- Lets an inductive sensor count the rollers of a pump rotor as they pass.
- Eight rollers at 45°; one lies in line with the flat on the shaft.
- Shaft: Ø8 with a flat 3.3 mm from the axis.
- The part is clamped between a Ø11 spacer and an M8 × 1 nut, 13 mm across flats.
- Sensor: Ø5, pointing at the axis, its face 16.6 mm from it and its centre 1.5 mm behind the spacer's end. Its range is 1.5 mm, rated on mild steel.
- Surrounding bore: Ø38.15.
- Speed up to 600 rpm; negligible load.
- Inside a housing that may be damp.
- 300 a year.

Sensor range decides the material: the 1.5 mm is rated on mild steel, and aluminium would cut it. So the disc is S235, laser-cut from 3 mm sheet, tumbled and zinc-plated against damp.

It has eight teeth, one for each roller, with one centred on the shaft's flat so that the pulses line up with the rollers. The tips run at 16 mm radius, 0.6 mm from the sensor and well within range. The roots are at 12 mm, 4.6 mm away, three times the range, so the signal drops out clearly between teeth. Each tooth is 5 mm wide, as wide as the sensor's face.

The bore is 8.2 mm with a matching flat, cut in the same pass, so no key is needed. The outside clears the surrounding bore by 3 mm.

The part in build123d (millimetres):

```python
"""Index disc. One tooth for each roller."""

from build123d import *

ROLLERS = 8
MAIN_BEARING = (8, 12.5, 22, 7)
SHAFT_D = MAIN_BEARING[0]
DISC_T = 3
DISC_D = 32
DISC_ROOT_D = 24
DISC_FLAT_R = 3.3


def span(xs, ys, radius=0, mode=Mode.ADD):
    """A rectangle between two pairs of limits."""
    with Locations((sum(xs) / 2, sum(ys) / 2)):
        size = abs(xs[1] - xs[0]), abs(ys[1] - ys[0])
        return RectangleRounded(*size, radius, mode=mode) if radius else Rectangle(*size, mode=mode)


with BuildPart() as disc:
    with BuildSketch():
        with PolarLocations(DISC_D / 4, ROLLERS):
            Rectangle(DISC_D / 2, 5)
        Circle(DISC_ROOT_D / 2)
        Circle(DISC_D / 2, mode=Mode.INTERSECT)
        with BuildSketch(mode=Mode.SUBTRACT):
            Circle(SHAFT_D / 2 + 0.1)
            span((DISC_FLAT_R + 0.1, SHAFT_D), (-SHAFT_D, SHAFT_D), mode=Mode.SUBTRACT)
    extrude(amount=DISC_T)

result = disc.part
```
